Behind a hot steam vessel, an upright carrier holds 1.2 kg of mains switchgear, facing the cabinet's rear panel 70 mm away, and keeps drips off it. Positions in mm are from the carrier's middle (x to the right, seen from the front) and the cabinet floor.

- Relay, 45 x 60, at (-30, 250), bolted through to a heat sink in front, which has M4 holes 75 apart.
- Rail at (79, 250), M4 screws 106 apart. Its breaker and fuse holder reach 73 mm back from the carrier, without their levers, through a window in the rear panel.
- Power supply at (-100, 270), M3 screws 55 apart, one above the other.
- Cut-out at (51, 120), M4 screws 28 apart.
- M4 spacers to the rear panel at (±135, 360).
- 25 mm cable grommets at (-50, 155) and (-35, 348).
- M5 earth studs at (130, 110), (-115, 70) and (-60, 40).
- M5 floor screws at x = ±110, 16 in front.

A corner post stands 175 to the right. Yearly number: 2,000.

Everything here is flat mounting with holes in known places, so the carrier is one laser-cut and bent sheet, 1.5 mm galvanised DX51D. The zinc resists damp without paint, and bare metal helps the earth connections.

The web is 300 mm wide and 383 mm high, enough to hold all the positions and 25 mm clear of the corner post. Side flanges of 25 mm fold forward, away from the switchgear, and keep the web from flexing when a breaker is switched. A 25 mm foot also folds forward and takes the floor screws. The rear panel steadies the top through the spacers.

The top folds the other way, as a roof 63.5 mm over the switchgear. That leaves 6.5 mm to the rear panel. The breaker and the fuse holder stick out 9.5 mm past the roof's back edge, so water that ran off a level edge would fall on them, and so would drips that come down through the 6.5 mm gap. A 10 mm lip therefore turns up along the back edge, within the 63.5 mm. Along the flat back of that lip is stuck a strip of soft closed-cell silicone foam, 7 mm high and 8 mm thick, which the rear panel presses to 6.5 mm. Water then leaves by the roof's ends or its front, not over the switchgear.

A 48 x 63 mm window lets the relay sit directly on its heat sink, so its heat doesn't have to cross the steel sheet.

The part in CadQuery (millimetres):

```python
"""Gear plate. z = 0 is the face that carries the switchgear; it stands on its foot, and its roof, with a lip along the back, keeps drips off."""

import cadquery as cq

SIDES = (-1, 1)
GEAR_W = 300
GEAR_H = 380
GEAR_T = 1.5
GEAR_FLANGE = 25
GEAR_ROOF = 65
GEAR_LIP = 10  # turned up along the roof's back edge; a foam strip on its back closes the gap to the rear panel
GEAR_FEET = (-110, 110)
GEAR_FOOT_HOLE = 16
RAIL_AT = (79, 250)
RAIL_SCREWS = 106
RELAY_AT = (-30, 250)
SUPPLY_AT = (-100, 270)
CUT_OUT_AT = (51, 120)
CUT_OUT_SCREWS = 28
STANDOFFS_AT = [(s * 135, 360) for s in SIDES]
EARTH_AT = [(130, 110), (-115, 70), (-60, 40)]
LOOM_HOLES = [(-50, 155), (-35, 348)]
SINK_SCREWS = 75
SUPPLY_SCREWS = 55
RAIL_HOLES = [(RAIL_AT[0] + s * RAIL_SCREWS / 2, RAIL_AT[1]) for s in SIDES]
SINK_MOUNTS = [(RELAY_AT[0] + s * SINK_SCREWS / 2, RELAY_AT[1]) for s in SIDES]
SUPPLY_MOUNTS = [(SUPPLY_AT[0], SUPPLY_AT[1] + s * SUPPLY_SCREWS / 2) for s in SIDES]
CUT_OUT_MOUNTS = [(CUT_OUT_AT[0] + s * CUT_OUT_SCREWS / 2, CUT_OUT_AT[1]) for s in SIDES]
GEAR_HOLES = [
    (SINK_MOUNTS + RAIL_HOLES + CUT_OUT_MOUNTS + STANDOFFS_AT, 4.5),
    (SUPPLY_MOUNTS, 3.4),
    (EARTH_AT, 5),
    (LOOM_HOLES, 25),
]


def flange(length, height, t):
    """A square flange whose outer face is y = 0, with 3 t of the sheet that it rises from. It runs along x and is bent at an inner radius t."""
    return (
        cq.Workplane("YZ")
        .moveTo(-3 * t, 0)
        .lineTo(-2 * t, 0)
        .tangentArcPoint((0, 2 * t), relative=False)
        .lineTo(0, height)
        .lineTo(-t, height)
        .lineTo(-t, 2 * t)
        .tangentArcPoint((-2 * t, t), relative=False)
        .lineTo(-3 * t, t)
        .close()
        .extrude(length / 2, both=True)
    )


def channel(width, length, side, t):
    """A web along y with two flanges, which stop short of y = 0 to leave room for a foot."""
    part = (
        cq.Workplane("XY")
        .box(width - 4 * t, length - 2 * t, t, centered=(True, False, False))
        .translate((0, 2 * t, 0))
    )
    for s in SIDES:
        part = part.union(
            flange(length - 4 * t, side, t)
            .rotate((0, 0, 0), (0, 0, 1), -90 * s)
            .translate((s * width / 2, length / 2 + 2 * t, 0))
        )
    return part


t = GEAR_T
foot = flange(GEAR_W - 5 * t, GEAR_FLANGE, t).rotate((0, 0, 0), (0, 0, 1), 180)
roof = (
    flange(GEAR_W - 10 * t, GEAR_ROOF - 2 * t, t)  # the lip's bend makes up the rest
    .rotate((0, 0, 0), (0, 1, 0), 180)
    .translate((0, GEAR_H + 2 * t, t))
)
lip = (
    flange(GEAR_W - 10 * t, GEAR_LIP, t)
    .rotate((0, 0, 0), (1, 0, 0), -90)
    .translate((0, GEAR_H + t, t - GEAR_ROOF))
)
plate = channel(GEAR_W, GEAR_H, GEAR_FLANGE, t).union(foot).union(roof).union(lip)

for places, d in GEAR_HOLES:
    plate = plate.cut(cq.Workplane("XY").pushPoints(places).circle(d / 2).extrude(t))

relay_window = (
    cq.Workplane("XY")
    .center(*RELAY_AT)
    .rect(48, 63)
    .extrude(t)
    .edges("|Z")
    .fillet(2)
)
plate = plate.cut(relay_window)

result = (
    plate.copyWorkplane(cq.Workplane("XZ"))
    .pushPoints([(x, GEAR_FOOT_HOLE) for x in GEAR_FEET])
    .hole(5.5, 2 * t)
)
```
